Sealing film comes off a narrow roll that turns on a level axis. A disc on the roll's front side keeps the turns of film from sliding off, and the operator has to see through it how much film is left.

- The full roll is 192 mm across. Its core is 76.6 mm inside, 90 mm outside, and the disc rests on the core's end.
- The disc goes over a 30 mm threaded hub on the axis, and comes off at every change of roll.
- A hand nut presses on it with about 150 N, out to a radius of 23.5 mm. Inside the core, the disc has no support.
- A film guide comes within 116 mm of the axis.
- Turns slowly, indoors, at room temperature.
- We need 60 a year.

The disc has to be clear, flat and light, so I cut it by laser from 4 mm acrylic sheet. The beam leaves a smooth edge, and the flat shape needs no machining after it.

The outside diameter lies between the full roll, 96 mm in radius, and the film guide at 116 mm. At 220 mm the disc stands 14 mm above the film and clears the guide by 6 mm. The 30.4 mm hole slips over the hub's thread with 0.4 mm of play.

The nut presses inside the core's bore, so the disc dishes, and the edge of its hole is stretched most. 150 N on the 14.8 mm lever between radii of 23.5 and 38.3 mm gives 353 N mm per radian. Reckoned as a plate that is free at hole and rim, 3 mm sheet would then bear about 11 MPa at the hole, roughly a sixth of acrylic's strength.

But the nut presses for as long as the roll lasts, and under a lasting load acrylic should stay below about 10 MPa, or it crazes. 3 mm sheet would be about a tenth over that, so the disc is 4 mm thick, which brings the stress down to about 6 MPa. A laser-cut edge crazes more readily, so the disc is also annealed after cutting, for a few hours at 80 °C, and cooled slowly.

The model, in OpenSCAD:

```openscad
// Front cover disc. Acrylic sheet, annealed after laser cutting.

$fn = 256;

COVER_DISC = 220;
THICKNESS = 4;  // keeps the hole's edge from crazing under the nut
HOLE = 30.4;

eps = 0.01;

module front_cover_disc() {
    difference() {
        cylinder(d = COVER_DISC, h = THICKNESS);
        translate([0, 0, -eps])
            cylinder(d = HOLE, h = THICKNESS + 2 * eps);
    }
}

front_cover_disc();
```
